Behind a robot's elbow joint the forearm has to leave sideways. This piece makes the turn.

The elbow's axis is z. Its output hub comes down through a mouth at z = 0: a spigot 105.98 mm across and 12 mm long. The forearm plugs in from +x, with its mouth at x = 78, z = -61: a spigot 55.98 mm across and 11.6 mm long, which seats on its shoulder. Both have twelve radial M4 threads, 6 mm inside the mouth, every 30 degrees from 15. A rubber band, 12 mm wide and 1.5 mm thick, will cover each row of screws.

A 4 mm cable and a 1.8 mm coax pass from one mouth to the other and must not chafe. The elbow housing turns directly above z = 0. The drive's peak is 157 N·m about z. Indoor use among students. We build 250 a year.

The piece is a pipe that turns 90 degrees while it narrows from 121 to 71 mm. A sand casting in A356 makes that in one piece, and its core can leave through both mouths. The sections are circles all along the bend, with about 4.4 mm of wall. The inside of the turn is tight, though: near x = 59, z = -24 its radius is only a few millimetres, and stress gathers there. It starts low: the peak bends the pipe about z, which leaves this spot on the neutral line, and even if all of it twisted the 82 mm section here, the shear would be 157000 / (2 × 4730 × 4.4) = 3.8 MPa. The arm's waist, whose drive has the same peak, swings the forearm along z, and that does pull at this spot: if all of it came here, 157000 / (4730 × 4.4) = 7.5 MPa. Even gathered fivefold, that is 38 MPa, less than half of what A356 yields at.

Each mouth has a 6 mm collar, bored 106 and 56 mm, 0.02 over its spigot. Twelve countersunk screws draw the collar down so that friction holds. The small end is the harder case: at 157 N·m its worst screw takes 2 × 157 / (12 × 0.028) = 935 N.

Behind each bore is a ledge 3 mm wide, which stops the larger spigot. The ledges leave openings of 100 and 50 mm for the cables. The collars lie 1.5 mm below the skin, so the bands finish flush.

CAD program (FreeCAD, mm):

```python
"""Elbow bend."""

import FreeCAD as App
import Part
from FreeCAD import Vector

M4 = 4
CLEAR = {M4: 4.5}
HUB_T = 12
SOCKET_WALL = 6
SOCKET_FLOOR = 4
SOCKET_LEDGE = 3
BAND_W = 12
RADIAL_Z = 6
RADIAL_SUNK = 0.3
SUNK_HEAD_D = 9
ELBOW_HUB = 106
WALL = 4
BEND_DROP = 61
BEND_REACH = 78
BEND = [((0, -BAND_W), 180, 60.5), ((10, -38), 158, 53), ((37, -58), 122, 41), ((BEND_REACH - BAND_W, -BEND_DROP), 90, 35.5)]  # middle, heading, radius
SPAR_SPIGOT = 56
HEAVY_SCREWS = 12


def rod(d, low, high, place):
    return Part.makeCylinder(d / 2, high - low, Vector(0, 0, low)).transformed(place.toMatrix())


def countersink(spots, depth):
    cone, hole = SUNK_HEAD_D + 4 * RADIAL_SUNK, CLEAR[M4]
    neck = RADIAL_SUNK - (cone - hole) / 2
    shank = Part.makeCylinder(hole / 2, neck + depth + 1, Vector(0, 0, -depth - 1))
    head = Part.makeCone(hole / 2, cone / 2, RADIAL_SUNK - neck, Vector(0, 0, neck))
    tool = shank.fuse(head)
    return [tool.transformed(spot.toMatrix()) for spot in spots]


def heading(x, z, angle):
    """A place whose z is turned from +z toward +x."""
    return App.Placement(Vector(x, 0, z), App.Rotation(Vector(0, 1, 0), angle))


def radial_spots(place, d):
    """The screws of a socket, on its outside diameter."""
    spots = []
    for k in range(HEAVY_SCREWS):
        turn = App.Rotation(Vector(0, 0, 1), (180 + 360 * k) / HEAVY_SCREWS)
        ring = App.Placement(Vector(0, 0, -RADIAL_Z), turn)
        spots.append(place * ring * heading(d / 2, 0, 90))
    return spots


def bend_bodies(wall):
    circles = []
    for middle, angle, radius in BEND:
        circle = Part.Wire(Part.makeCircle(radius - 1.1 * wall))
        circles.append(circle.transformed(heading(*middle, angle).toMatrix()))
    return Part.makeLoft(circles, True, False, False, 8)


# Each socket's place lies in its mouth and looks out
sockets = [(heading(0, 0, 0), ELBOW_HUB), (heading(BEND_REACH, -BEND_DROP, 90), SPAR_SPIGOT)]


def room():
    """What the sand core leaves free."""
    core = bend_bodies(WALL)
    for place, bore in sockets:
        core = core.cut(rod(bore + 2 * SOCKET_WALL + WALL, -HUB_T - SOCKET_FLOOR, 0, place))
    for place, bore in sockets:
        core = core.fuse(rod(bore - 2 * SOCKET_LEDGE, -HUB_T - SOCKET_FLOOR - 1, 2 * WALL, place))
    return core.removeSplitter()


casting = bend_bodies(0)
for place, bore in sockets:
    casting = casting.fuse(rod(bore + 2 * SOCKET_WALL, -HUB_T - 1, 0, place))
casting = casting.removeSplitter().cut(room())
for place, bore in sockets:
    casting = casting.cut(rod(bore, -HUB_T, 0, place))
    for screw in countersink(radial_spots(place, bore + 2 * SOCKET_WALL), SOCKET_WALL):
        casting = casting.cut(screw)

result = casting.removeSplitter()
Part.show(result)
```
